- Front end shield of a servo motor: carries the motor on its machine and holds the front bearing. 8,000 a year.
- Datum: mounting face and shaft axis, z towards the motor.
- Machine plate: pilot 114.3 h6, 3.2 high; 180 mm square face; four M12 bolts at (±70.7, ±70.7) with 20 mm washers.
- Bearing: rubber-sealed on both sides, 85 mm outside, z 4 to 23, loaded with 1,850 N across and 490 N along the shaft.
- A 128 mm retainer presses on the bearing's back. Its front face is at z 21, with four M5 screws at radius 56, on the diagonals.
- Shaft: 45 mm, turning, with a circlip 56 mm across at z 2.2 to 4.
- Motor frame: end at z 20, bore 158 H7, sealed by a 2 mm O-ring; four M10 bolts at (80.5, 47) and quarter turns.
- Windings, 147 mm across, begin at z 29.
- Coolant outside; the inside stays dry.

The plate, bearing and frame must share one axis, while most of the body only joins them. I die-cast it in A380 and turn the fits.

- **Bearing:** the seat is 85 H7 with a shoulder at z 4. The hub stops at z 20.7, 0.3 mm short of the retainer, so the retainer clamps the bearing and not the hub.
- **Walls:** the floor is 4.5 mm, stiffened by eight 4 mm ribs between hub and rim. Pockets from the mounting face keep the 18 mm thick outer part from becoming a solid lump.
- **Frame joint:** the spigot is 8 mm long with a groove that squeezes the 2 mm O-ring to 1.5 mm. The M10 threads lie outside this seal and can go through.
- **Inside threads:** the M5 holes are blind, 12 mm deep.
- **Mounting:** the ears are 18 mm thick, spot-faced to 20.5 mm so the washers lie flat.
- **Shaft:** a 45.6 mm hole leaves 0.3 mm a side. This gap is open, and behind it only the bearing's own seals keep coolant out: they stop splashes, but not a jet or standing coolant. The 5.4 mm ahead of the circlip is too short for a common 7 or 8 mm lip seal, so the machine must shield the shaft end from both before the motor runs there. I ask the machine's designer for a closed belt guard, sealed to the plate all round the pilot's bore, with an open 10 mm drain facing down at its lowest point, at least 70 mm below the shaft axis. That leaves 22.5 mm to the rim of the 95 mm pulley, and a round 10 mm hole needs 20 mm to keep fingers off it. With the shaft level, the gap's lowest edge is 22.8 mm below the axis, so coolant that leaks in drains away 47 mm under it, and the bearing's seals meet only splashes. The guard stands on the plate, and the flange carries no part of it.

CAD program (CadQuery, mm):

```python
"""Front flange."""

import math
import cadquery as cq

STOCK = 0.6  # left on cast faces that are machined
DRAFT, CORE_DRAFT, CAST_R = 1, 2, 1  # die castings: outside, inside, and inside corners
LEAD_IN = 0.5
QUARTERS = (0, 90, 180, 270)
PITCH = {3: 0.5, 4: 0.7, 5: 0.8, 8: 1.25, 10: 1.5}
FRONT_BEARING = (45, 85, 19)
FRONT_BEARING_AT = 4
GLAND_W = 2.65
GLAND_H = 1.5
GLAND_AT = 1.2
FLANGE, FLANGE_T, FLANGE_FLAT, FLANGE_CORNERS = 180, 18, 129, 230
PILOT_D, PILOT_H, MOUNT_R, MOUNT_HOLE = 114.3, 3.2, 100, 13.5
MOUNT_SEAT_D, MOUNT_SEAT_H = 20.5, 0.2  # spot-faced for washers ISO 7092 12 x 20
WALL, RIBS, RIB_T = 4.5, 8, 4  # floor and rim; number and thickness of the ribs
FLANGE_POCKETS = (  # along a side, and between its two holes
    ((86, 37.5), (43, 37.5), (43, -40), (61.5, -58.5), (77, -58.5), (81, -69), (86, -69)),
    ((71.5, 40), (71.5, 56), (86, 56), (86, 69), (81, 69), (77, 60.5), (63.5, 60.5), (43, 40)),
)
RELIEF_D, RELIEF_BORE, RELIEF_H, RELIEF_CORE_D, RELIEF_CORE_H = 97, 81, 2, 9, 5.5  # in the pilot's face, under the hub
SHAFT_HOLE_D, CIRCLIP_ROOM_D, CIRCLIP_ROOM_AT = 45.6, 76, 1
RETAINER_R = 56
RETAINER_D = 128
RETAINER_PILOT_H = 2
RETAINER_GAP = 0.3
RETAINER_AT = FRONT_BEARING_AT + FRONT_BEARING[2] - RETAINER_PILOT_H
HUB_D, HUB_END = 96, RETAINER_AT - RETAINER_GAP
RETAINER_BOSS_D = 10.5
RETAINER_TAP_DEPTH = 12
FRAME_AT = 20
FRAME_HALF = 89.5
SHOULDER, RECESS = 54.5, (69, 58)  # where a side ends, and the foot of the corner recess
LAND_HALF = 26
TIE = (80.5, 47)  # one tie bolt; the others follow at quarter turns
FRONT_REGISTER = 158
SPIGOT_H, SPIGOT_PLAY = 8, 0.02  # the register is H7/h7, and the spigot is drawn in the middle of its band
FRONT_SPIGOT_D = FRONT_REGISTER - SPIGOT_PLAY
EAR_FROM = 34.5


def polar(radius, angle):
    return (radius * math.cos(math.radians(angle)), radius * math.sin(math.radians(angle)))


def turned(point, angle):
    c, s = polar(1, angle)
    return (point[0] * c - point[1] * s, point[0] * s + point[1] * c)


TIES = [turned(TIE, a) for a in QUARTERS]
MOUNTS = [polar(MOUNT_R, 45 + a) for a in QUARTERS]
RETAINER_SCREWS = [polar(RETAINER_R, 45 + a) for a in QUARTERS]


def level(z):
    """A workplane at height z."""
    return cq.Workplane("XY", origin=(0, 0, z))


def revolved(*points):
    """The solid revolved about z, from corners as radius, z."""
    return cq.Workplane("XZ").polyline(points).close().revolve(360, (0, 0, 0), (0, 1, 0))


def edges_at(part, z):
    """The edges that lie level at z."""
    return part.edges().filter(lambda edge: all(abs(edge.positionAt(t).z - z) < 0.002 for t in (0, 0.5, 1)))


def outline(half, grow=0.0):
    """The corners of the body's square with its four corner recesses."""
    a, b = RECESS[0] + grow, RECESS[1] + grow
    quarter = ((half, SHOULDER + grow), (a, b), (b, a), (SHOULDER + grow, half))
    return [turned(p, angle) for angle in QUARTERS for p in quarter]


def spigot_gland(d, start):
    """The O-ring's groove in a spigot of diameter d."""
    root = (d + SPIGOT_PLAY) / 2 - GLAND_H
    return revolved((root, start), (d / 2 + 1, start), (d / 2 + 1, start + GLAND_W), (root, start + GLAND_W))


def flange_outline():
    half, flat = FLANGE / 2, FLANGE_FLAT / 2
    shape = cq.Workplane("XY").moveTo(half, -flat)
    for a in QUARTERS:
        shape = shape.lineTo(*turned((half, flat), a))
        shape = shape.threePointArc(polar(FLANGE_CORNERS / 2, 45 + a), turned((flat, half), a))
    return shape.close()


def flange_pad():
    """The pad that the frame stands on, out to the edge at the bolts."""
    height = FRAME_AT + STOCK - FLANGE_T
    pad = level(FLANGE_T).polyline(outline(FRAME_HALF, grow=0.5)).close().extrude(height).edges("|Z").fillet(2)
    side = (
        cq.Workplane("XY")
        .box(6, FLANGE, 2 * height, centered=(True, True, False))
        .edges("|Z").fillet(2)
        .translate((FRAME_HALF, EAR_FROM - 1 - FLANGE / 2, FLANGE_T))
    )
    end = (
        cq.Workplane("XY")
        .box(FLANGE, 6, 2 * height, centered=(True, True, False))
        .edges("|Z").fillet(2)
        .translate((LAND_HALF - 3 + FLANGE / 2, FRAME_HALF, FLANGE_T))
    )
    for a in (0, 180):
        for tool in (side, end):
            pad = pad.cut(tool.rotate((0, 0, 0), (0, 0, 1), a))
    return pad


def flange_casting():
    """The front flange as it leaves the die."""
    rim_r, top = FRONT_SPIGOT_D / 2 - WALL, FRAME_AT + SPIGOT_H + STOCK
    flange = (
        flange_outline().extrude(FLANGE_T, taper=DRAFT)
        .union(flange_outline().extrude(-STOCK))
        .union(flange_pad())
        .union(level(FRAME_AT).circle(FRONT_SPIGOT_D / 2 + STOCK + 0.1).extrude(SPIGOT_H + STOCK, taper=CORE_DRAFT))
        .union(level(-STOCK).circle(PILOT_D / 2 + STOCK).extrude(-PILOT_H, taper=CORE_DRAFT))
        .cut(level(top).circle(rim_r).extrude(WALL - top, taper=CORE_DRAFT))  # hollow behind
    )

    hub = (  # bearing hub with the retainer's bosses
        cq.Sketch()
        .circle(HUB_D / 2)
        .parray(RETAINER_R, 45, 360, len(QUARTERS))
        .circle(RETAINER_BOSS_D / 2)
        .reset()
        .parray(HUB_D / 2, 45, 360, len(QUARTERS))
        .rect(RETAINER_BOSS_D, RIB_T)
        .reset()
        .clean()
        .vertices()
        .fillet(1.2)
        .reset()
    )
    flange = flange.union(level(WALL).placeSketch(hub).extrude(HUB_END + STOCK - WALL, taper=CORE_DRAFT))
    flange = edges_at(flange, WALL).fillet(CAST_R)

    ribs = (
        level(WALL)
        .polarArray((HUB_D / 2 + rim_r) / 2, 180 / RIBS, 360, RIBS)
        .rect(rim_r - HUB_D / 2 + WALL, RIB_T)
        .extrude(FLANGE_T - WALL, taper=CORE_DRAFT)
    )
    flange = flange.union(ribs)

    pockets = cq.Sketch()  # cored from the mounting face
    for corners in FLANGE_POCKETS:
        pockets = pockets.polygon([*corners, corners[0]])
    pockets = pockets.circle(FRONT_REGISTER / 2, mode="s").clean().vertices().fillet(1.5).reset()
    cores = level(-STOCK).placeSketch(pockets).extrude(FLANGE_T - WALL + STOCK, taper=CORE_DRAFT)
    for a in QUARTERS:
        flange = flange.cut(cores.rotate((0, 0, 0), (0, 0, 1), a))
    flange = edges_at(flange, FLANGE_T - WALL).fillet(CAST_R)

    seat, room, hole = FRONT_BEARING[1] / 2 - STOCK, CIRCLIP_ROOM_D / 2 - STOCK, SHAFT_HOLE_D / 2 - STOCK
    shoulder, floor = FRONT_BEARING_AT + STOCK, CIRCLIP_ROOM_AT + STOCK
    flange = flange.cut(
        revolved((0, top), (seat + 0.2, top), (seat - 0.4, shoulder), (room, shoulder), (room - 0.2, floor), (hole, floor),
                 (hole - 0.1, -STOCK), (hole + 0.1, -PILOT_H - STOCK), (0, -PILOT_H - STOCK))
    )

    leads = (  # leads for the retainer's tap holes
        level(HUB_END + STOCK)
        .pushPoints(RETAINER_SCREWS)
        .circle((5 - PITCH[5]) / 2 - 0.2)
        .extrude(-RETAINER_TAP_DEPTH, taper=CORE_DRAFT)
    )
    relief = level(-PILOT_H - STOCK).circle(RELIEF_D / 2).circle(RELIEF_BORE / 2).extrude(RELIEF_H + STOCK)
    relief_cores = (  # cored under the retainer's bosses
        level(-PILOT_H - STOCK)
        .polarArray(RETAINER_R - RELIEF_CORE_D / 2, 45, 360, len(QUARTERS))
        .circle(RELIEF_CORE_D / 2)
        .extrude(RELIEF_CORE_H + STOCK, taper=CORE_DRAFT)
    )
    flange = flange.cut(leads).cut(relief).cut(relief_cores)

    for places, small in ((MOUNTS, MOUNT_HOLE - 1.8), (TIES, 6.8)):  # cored, to be drilled
        flange = flange.cut(
            level(-STOCK).pushPoints(places).circle(small / 2).extrude(FRAME_AT + 2 * STOCK, taper=-CORE_DRAFT)
        )
    return flange


def flange_turning():
    """The turned faces as radius, z: pilot and mounting face; spigot and pad; hub and bearing seat."""
    pilot, spigot, end, rim, c = PILOT_D / 2, FRONT_SPIGOT_D / 2, FRAME_AT + SPIGOT_H, FLANGE_CORNERS / 2 + 1, LEAD_IN
    seat, room, hole = FRONT_BEARING[1] / 2, CIRCLIP_ROOM_D / 2, SHAFT_HOLE_D / 2
    return ([(hole, -PILOT_H), (pilot - c, -PILOT_H), (pilot, c - PILOT_H), (pilot, 0), (rim, 0)],
            [(spigot - WALL - 2, end), (spigot - c, end), (spigot, end - c), (spigot, FRAME_AT), (rim, FRAME_AT)],
            [(RETAINER_D / 2, HUB_END), (seat + c, HUB_END), (seat, HUB_END - c), (seat, FRONT_BEARING_AT), (room, FRONT_BEARING_AT),
             (room, CIRCLIP_ROOM_AT), (hole, CIRCLIP_ROOM_AT)])


face, spigot, seat = flange_turning()
flange = (
    flange_casting()
    .intersect(revolved(*face, *spigot[::-1], *seat))
    .cut(spigot_gland(FRONT_SPIGOT_D, FRAME_AT + GLAND_AT))
)
flange = (
    flange.copyWorkplane(level(FRAME_AT))
    .pushPoints(MOUNTS)
    .cboreHole(MOUNT_HOLE, MOUNT_SEAT_D, FRAME_AT - FLANGE_T + MOUNT_SEAT_H)
)
flange = flange.copyWorkplane(level(FRAME_AT)).pushPoints(TIES).hole(10)
flange = flange.copyWorkplane(level(HUB_END)).pushPoints(RETAINER_SCREWS).hole(5, RETAINER_TAP_DEPTH)

result = flange
```
